Please design the lower half of a suction fan's casing for a robot vacuum. It collects the air from the impeller, sends it to the rear (−y) and carries the motor. The carton may fall 0.8 m.

Datum: fan axis at ground level, z up, mm.

- Motor, 22 g, below: front face at z 28.5, boss 6 across and 1.2 high, M2 threads 3 deep at (±8.5,0).
- Impeller: 52 across, 9,000 rpm, anticlockwise seen from above; hub from z 30.4, disc from z 32.4.
- A cover closes the casing at z 41.
- Four posts, 5.2 across at the top, z 37.2, each with a pilot for a 2.6 screw: (35.8,3), (10,−32.5), (−41.6,1), (−41.6,−26).
- Exhaust grille: inner face at radius 107.7 about (0,64).
- Ahead of y 8, the room ends at radius 38.2 about (0,−1.3).

100,000 a year.

Air leaves the impeller all round and has to be gathered into one stream, so the wall is a spiral. Three arcs of 29.8, 32.4 and 35 mm widen the gap round the impeller from about 2 mm at the tongue to 10 mm. They lead into a duct about 23 mm wide and 11 mm high, which ends some 5 mm short of the grille.

The floor is 1.5 mm thick. Two M2 x 3 screws through it enter the motor by 1.5 mm, still to be drop-tested, and a 6.1 mm hole centres the motor's boss. The floor's top, at z 30, clears the impeller's hub by 0.4 mm.

Four ears hang from the rim. Each has a socket 1.2 mm deep that drops over its post, so the casing is located before any screw goes in. ABS, injection moulded and open at the top, draws from two mould halves; the core shuts off across the outlet.

The model, in CadQuery:

```python
"""Fan housing."""

from math import radians, sqrt, tan
import cadquery as cq

RADIUS = 110
HEIGHT = 58  # on its wheels
THIN = 1.5  # inner housings
DRAFT = 1
CORE_DRAFT = 0.6  # ears and the duct's end
PLAY = 0.2  # between mouldings
CLEAR = 2.9
BOSS_D = 5.2
EAR_D, EAR_H, EAR_SOCKET = 9.2, 5, 1.2  # an ear sits over its post
FAN_BOSS_D = 6
FAN_SCREW_X = 8.5
FAN = (0, -64)
SPIRAL_R, SPIRAL_STEP, TONGUE_X = 29.8, 2.6, -13
OUTLET_R = 103
FAN_LOW = 28.5
FAN_SPLIT = 41
FAN_EARS = [(35.8, 3), (10, -32.5), (-41.6, 1), (-41.6, -26)]


def prism(outline, top, bottom, draft=DRAFT):
    """Extrudes an outline from one height down to another, narrowing by its draft."""
    solid = cq.Workplane("XY").placeSketch(outline).extrude(top - bottom, taper=draft)
    return solid.mirror("XY").translate((0, 0, top))


def pegs(points, d, start, end, draft=CORE_DRAFT):
    """Round bosses or holes, d across at the start and narrowing toward the end."""
    height = abs(end - start)
    cone = cq.Solid.makeCone(
        d / 2,
        d / 2 - height * tan(radians(draft)),
        height,
        cq.Vector(0, 0, 0),
        cq.Vector(0, 0, 1 if end > start else -1),
    )
    return (
        cq.Workplane("XY", origin=(0, 0, start))
        .pushPoints(points)
        .eachpoint(lambda loc: cone.moved(loc), useLocalCoordinates=True)
    )


def holes(points, d, start, end):
    return cq.Workplane("XY", origin=(0, 0, start)).pushPoints(points).circle(d / 2).extrude(end - start)


def ears(body, points, top):
    """Ears under a housing's rim that sit over the base's posts."""
    return (
        body.union(pegs(points, EAR_D, top, top - EAR_H))
        .cut(pegs(points, BOSS_D + 2 * PLAY, top - EAR_H, top - EAR_H + EAR_SOCKET, 5))
        .cut(pegs(points, CLEAR + 0.1, top - EAR_H, top, DRAFT))
    )


def spiral_outline(grow=0.0):
    """Three arcs of rising radius from the tongue, and the duct that runs on to the grille."""
    step, r, far = SPIRAL_STEP / 2, SPIRAL_R + grow, -RADIUS - FAN[1] - grow
    tongue = (TONGUE_X + grow, step - sqrt(r ** 2 - (TONGUE_X + grow - step) ** 2))
    left = -step - r - 2 * SPIRAL_STEP
    wire = (
        cq.Workplane("XY")
        .moveTo(*tongue)
        .threePointArc((step, step - r), (step + r, step))
        .tangentArcPoint((-step, step + r + SPIRAL_STEP), relative=False)
        .tangentArcPoint((left, -step), relative=False)
        .lineTo(left, far)
        .lineTo(tongue[0], far)
        .close()
        .val()
    )
    return (
        cq.Sketch()
        .face(wire)
        .vertices(cq.selectors.NearestToPointSelector((*tongue, 0)))
        .fillet(2.2 - grow)
        .reset()
    )


def trim_outlet(body):
    """The duct ends just inside the grille."""
    return body.intersect(pegs([(0, -FAN[1])], 2 * OUTLET_R, HEIGHT, FAN_LOW, CORE_DRAFT))


housing = prism(spiral_outline(THIN), FAN_SPLIT, FAN_LOW)
housing = ears(housing, FAN_EARS, FAN_SPLIT)
housing = housing.cut(prism(spiral_outline(), FAN_SPLIT, FAN_LOW + THIN))
housing = trim_outlet(housing)
housing = housing.cut(holes([(0, 0)], FAN_BOSS_D + 0.1, FAN_LOW, FAN_SPLIT))
housing = housing.cut(holes([(FAN_SCREW_X, 0), (-FAN_SCREW_X, 0)], 2.2, FAN_LOW, FAN_SPLIT))

result = housing
```
